A robot's forearm has two side plates, and at the elbow and the wrist each plate carries one of these pivots. Take the plate's outer face as datum and measure inward. The plate is 4.76 mm thick, with a 40 mm bore and six M4 threads on a 53 mm circle.

At the elbow, the lower arm's angular-contact bearing, 35 mm bore and 10 mm wide, starts 6.1 mm in; the pivot must slide into it and press its inner ring inward, set by shims of about 0.76 mm under the pivot's rim. A cross shaft ends inside, in a 15 × 28 × 7 mm ball bearing that reaches from 10.3 to 17.3 mm. At the wrist only this small bearing is used. The load is about 4 kN at worst. All four places take one part, fitted from outside; that makes 200 a year.

Two bearings share the same few millimetres, one outside the pivot and one inside it. That leaves a ring between 35 and 28 mm, only 3.5 mm thick, so the part is C45 rather than aluminium. With 4 kN about 5 mm from the shoulder, bending there is only some 6 MPa, as the bore has narrowed to 24 mm. It is turned, drilled and zinc-plated, with the journal and the small bearing's seat masked: 8 µm of zinc would add 0.016 mm to the journal and take as much off the seat, which spoils both fits.

The journal is 34.98 mm, which slides into the bearing when the pivot is put in from outside. Behind it the diameter steps to 39.96 mm. This fits the plate's bore, and its shoulder pushes the inner ring as the screws draw the rim down onto the shim.

The small bearing's seat is 0.01 mm under size for a light press, and the bore behind it narrows to 24 mm as a stop. The 64 mm rim is 4.2 mm thick and takes the six M4 screws.

CAD program (OpenSCAD, mm):

```openscad
// Trunnion. Z points outward from the forearm's middle; the plate's outer face, the brief's datum, is at z = 86.76.

$fn = 96;

SHIM = 0.76;
PLATE = 4.76;
HEAVY = 12.7;
CLEAR_4 = 4.5;
PLAY = 0.04;
SEAT_GRIP = 0.01;
SEAT_6902 = 28 - SEAT_GRIP;
ELBOW_EAR_IN = 68;
ELBOW_EAR_OUT = ELBOW_EAR_IN + HEAVY;
SHAFT_END = 76.5;
SHAFT_BEARING = 69.5;
FOREARM_IN = 82;
FOREARM_OUT = FOREARM_IN + PLATE;
TRUNNION_CIRCLE = 53;
TRUNNION_SCREWS = 6;
TRUNNION_PILOT = 40;
TRUNNION_RIM = 64;
TRUNNION_FLANGE = 5;
TRUNNION_JOURNAL = 34.98;  // it slides into the elbow's angular-contact bearing, which its shoulder preloads
EDGE = 0.5;
eps = 0.01;

// a turned shape: [diameter, up to z] from SHAFT_BEARING on
OUTSIDE = [
    [TRUNNION_JOURNAL, ELBOW_EAR_OUT],
    [TRUNNION_PILOT - PLAY, FOREARM_OUT + SHIM],
    [TRUNNION_RIM, FOREARM_OUT + TRUNNION_FLANGE],
    [42, FOREARM_OUT + 7]
];
INSIDE = [
    [SEAT_6902, SHAFT_END],
    [24, FOREARM_OUT + 7]
];

function stairs(start, side) = [
    for (k = [0 : len(side) - 1])
        for (z = [k == 0 ? start : side[k - 1][1], side[k][1]])
            [side[k][0] / 2, z]
];

function reversed(points) = [for (i = [len(points) - 1 : -1 : 0]) points[i]];

// A counterclockwise outline with a chamfer on each corner that stands out.
function chamfered(corners, edge) = let (n = len(corners)) [
    for (i = [0 : n - 1])
        let (
            b = corners[i],
            back = corners[(i + n - 1) % n] - b,
            ahead = corners[(i + 1) % n] - b,
            proud = ahead[0] * back[1] - ahead[1] * back[0] > 0
        )
        each proud
            ? [b + edge * back / norm(back), b + edge * ahead / norm(ahead)]
            : [b]
];

module turn(start, outside, inside) {
    rotate_extrude()
        polygon(chamfered(concat(stairs(start, outside), reversed(stairs(start, inside))), EDGE));
}

module circle_of(diameter, count, start = 45) {
    for (k = [0 : count - 1])
        rotate([0, 0, start + 360 * k / count])
            translate([diameter / 2, 0, 0])
                children();
}

difference() {
    turn(SHAFT_BEARING, OUTSIDE, INSIDE);
    circle_of(TRUNNION_CIRCLE, TRUNNION_SCREWS, 0)
        translate([0, 0, FOREARM_OUT + SHIM - eps])
            cylinder(d = CLEAR_4, h = TRUNNION_FLANGE - SHIM + 2 * eps);
}
```
